Round a robot's base runs a signal light in two half rings, each lit by an adhesive LED strip 10 mm wide, 2 mm thick and 800 mm long. This part backs one strip and shuts the light off from the inside of the robot. All radii are from the robot's middle. It stands on a flat plastic lip that begins at a radius of 256 mm; the translucent cover's inner face lies at 272.5 mm, and the next cover's edge 19.5 mm above the lip. The LEDs need about 4 mm of air in front of them to blend. The strip's leads, two of 2.5 mm, come from inside at the middle of the arc. No load but the strip's own. One hundred a year.

Nothing here carries load, so the cheapest curved strip will do: 3 mm white ABS, laser-cut flat with its hole, then bent hot over a form. White throws stray light forward, and ABS bonds well to the plastic lip.

The outer face has a radius of 266 mm. With the 2 mm strip on it, 4.5 mm of air remain to the translucent cover. The arc of 176 degrees gives 817 mm of face for the 800 mm strip, and stops short of the half circle, so that two of them never meet at their ends.

At 18 mm high it stands 1.5 mm below the next cover's edge and leaves 4 mm above and below the LED strip for placing it by hand. A 7 mm hole halfway along and halfway up lets the leads through from behind.

The model, in build123d:

```python
"""Light wall."""

from build123d import *

WALL = 3
LIGHT_WALL_R, LIGHT_WALL_ARC, LIGHT_WALL_H, LIGHT_LEAD_D = 266, 176, 18, 7


def aim(point, way):
    """A place at the point, with its z axis facing that way."""
    return Location(Plane(point, z_dir=way))


def band(inside, thickness, low, high, degrees):
    """Part of a ring round the z axis, with the middle of its arc at -y."""
    with BuildPart() as ring:
        with BuildSketch(Plane.XZ.rotated((0, 0, -90 - degrees / 2))):
            with Locations((inside, low)):
                Rectangle(thickness, high - low, align=Align.MIN)
        revolve(revolution_arc=degrees)
    return ring.part


with BuildPart() as wall:
    add(band(LIGHT_WALL_R - WALL, WALL, 0, LIGHT_WALL_H, LIGHT_WALL_ARC))
    with Locations(aim((0, -LIGHT_WALL_R, LIGHT_WALL_H / 2), (0, 1, 0))):
        Cylinder(LIGHT_LEAD_D / 2, 4 * WALL, mode=Mode.SUBTRACT)

result = wall.part
```
